In a lifting robot's chassis, a lengthwise wall acts as end stop for the lift's lever. This rib ties the front end of that wall to the side webs. Datum: top of the floor plate and the chassis's middle plane.

Requirements:
- Reach both webs, inner faces 145 mm either side of the middle, and stand on the 4.76 mm floor, which can be slotted.
- Meet the stop wall on the rear face: 12.7 mm thick, from 97 to 109.7 mm right of the middle, 77 mm high.
- Take 17.5 kN downward from that wall when the lift runs into its stop.
- Clear a gear case that moves slightly on a soft bush. It fills 24 to 91 mm right of the middle, and its underside is 41 mm up at the rib's rear face. Keep at least 2 mm.
- 300 a year, indoors.

The stop wall's middle is only 42 mm from the right-hand web, so the force has a short way to go. That part of the rib keeps its full height of 55 mm. In 7.94 mm S355 it would see 17.5 kN × 42 mm / (7.94 × 55.2²/6) = 182 MPa, even with no help from the floor it is welded to.

The gear case lies in the way of a straight upper edge. A notch from 18 to 94 mm right of the middle drops the edge to 34 mm. This leaves nearly 7 mm under the case, 6 mm on one side and 3 on the other, and it ends 3 mm before the stop wall. The notch's inner corners are rounded so that no crack starts there.

The rib is one flat laser-cut piece. Two 40 mm tabs, 100 mm either side of the middle, locate it in the floor's slots for welding.

The part in CadQuery (millimetres):

```python
"""Cross rib, seen from the front, with a notch under the gear case. Drawn in (x, z); z counts from the ground, 29.76 below the floor's top."""

import cadquery as cq

SIDES = (1, -1)
GROUND, FLOOR_T = 25, 4.76
FLOOR_Z = GROUND + FLOOR_T
WEB_X = 145
WEB_T = 7.94
TAB = 40
RIB_TOP = 85
RIB_TAB_X = 100
RIB_NOTCH = 64
CASE_X = 24
CASE_WALL = 18
CASE_ROOM = 34
LID_T = 12
LID_SPIGOT = 3
ROOM_X = CASE_X + CASE_WALL
LID_X = ROOM_X + CASE_ROOM + LID_SPIGOT


def tabs(spots):
    """Tabs under an upright plate, for the floor's slots."""
    return (
        cq.Workplane("XY")
        .pushPoints([(u, FLOOR_Z - 1) for u in spots])
        .rect(TAB, 4)
        .extrude(WEB_T)
    )


left, right = CASE_X - 6, LID_X + LID_T + 3
rib = (
    cq.Workplane("XY")
    .polyline([(-WEB_X, FLOOR_Z), (WEB_X, FLOOR_Z), (WEB_X, RIB_TOP), (right, RIB_TOP), (right, RIB_NOTCH),
               (left, RIB_NOTCH), (left, RIB_TOP), (-WEB_X, RIB_TOP)])
    .close()
    .extrude(WEB_T)
)
for x, r in ((right, 4), (left, 6)):
    rib = rib.edges("|Z").edges(cq.selectors.NearestToPointSelector((x, RIB_NOTCH, WEB_T / 2))).fillet(r)

result = rib.union(tabs([s * RIB_TAB_X for s in SIDES]))
```
